Design the wheel axle of a small toy drive. Everything sits along it; zero is the floor of the wheel's blind hub.

- 0 to 4.6 mm: wheel hub, bore 1.94 mm, pressed on.
- 4.9 to 10.3 mm: plastic bearing, bore 2.08 mm.
- 10.5 to 13 mm: clutch dog, bore 1.92 mm, pressed on. It must not creep towards the gear.
- 13 to 15.5 mm: gear, bore 2.48 mm, which turns on the axle when the clutch slips.
- 15.5 to 22.8 mm: coil spring, 2.6 mm inside and 3.6 mm outside. It pushes the gear on to the dog with 10 N and needs a seat at its far end.
- 24.2 to 25.5 mm: second bearing, bore 2.08 mm.

Wheel and dog carry up to 70 mN·m. The wheel bears 3 N in play and takes drops from 0.85 m. Floors can be damp. The drive is built from the wheel's end. Two a toy, 120,000 a year.

Three diameters on a 26 mm pin could be turned, but at 120,000 a year heading from wire is quicker and wastes no steel. The blank is 2.4 mm wire in C10C. Both ends are extruded down to 2 mm and a collar is upset near one end. Nickel plating keeps rust off.

The 2 mm shank carries wheel and dog, with knurls rolled under both for grip. At 70 mN·m its shear stress is 16T/πd³ = 45 MPa, and 55 MPa where the knurls' grooves leave 1.86 mm, both low for this steel.

A smooth shank would hold the wheel by 0.03 mm a side and the dog by 0.04 mm, and a plain press in plastic slackens with time. So the knurls are straight, with 20 grooves each, and measured over the crests after plating: 2.05 mm from 1 to 4 mm, which still passes the first bearing's 2.08 mm bore, and 2.1 mm from 11 to 12.5 mm, to bite deeper than the wheel's knurl, over which the dog slides first.

At 13 mm the axle steps up to 2.4 mm. The dog is pressed against that step, so it cannot creep towards the gear, and the gear turns freely on the larger part.

The collar, 4.2 mm across from 22.8 to 24 mm, seats the 3.6 mm spring and leaves 0.2 mm to the second bearing. Spring, gear and dog all slide on from the wheel's end. Both tips have 0.3 mm chamfers: the one at the wheel's end starts both presses, the other leads into the second bearing.

The model, in CadQuery:

```python
"""Axle along z, with its knurls. The floor of the wheel's hub, zero in the brief, is at z = -14."""

import cadquery as cq

OUTPUT_W = -1  # the gear's face towards the dog, where the axle steps up
AXLE_W, AXLE_STEP, COLLAR, COLLAR_W = (-14, 12), 2.4, 4.2, (8.8, 10)  # the dog is pressed up to the step, on which the output gear lies
PIN = 2
KNURLS = (-13, -10, 2.05), (-3, -1.5, 2.1)  # under wheel and dog: both ends, and the diameter over the crests after plating
GROOVES, GROOVE_FLOOR = 20, 1.86  # their number, and the diameter at their floor


def axle_profile():
    r, step, (low, high) = PIN / 2, AXLE_STEP / 2, AXLE_W
    return [(0, low), (r - 0.3, low), (r, low + 0.3), (r, OUTPUT_W), (step, OUTPUT_W), (step, COLLAR_W[0]), (COLLAR / 2 - 0.2, COLLAR_W[0]),
            (COLLAR / 2, COLLAR_W[0] + 0.2), (COLLAR / 2, COLLAR_W[1] - 0.2),
            (COLLAR / 2 - 0.2, COLLAR_W[1]), (r, COLLAR_W[1]), (r, high - 0.3), (r - 0.3, high), (0, high)]


axle = cq.Workplane("XZ").polyline(axle_profile()).close().revolve(360, (0, 0, 0), (0, 1, 0))

groove_sketch = (
    cq.Sketch()
    .parray(GROOVE_FLOOR / 2, 0, 360, GROOVES)
    .polygon([(0, 0), (0.14, -0.14), (0.14, 0.14), (0, 0)])
)
for low, high, crest in KNURLS:
    ridges = cq.Workplane("XY").workplane(offset=low).circle(crest / 2).extrude(high - low)
    # the grooves run out just past the ridges
    grooves = cq.Workplane("XY").workplane(offset=low - 0.1).placeSketch(groove_sketch).extrude(high - low + 0.2)
    axle = axle.union(ridges).cut(grooves)

result = axle
```
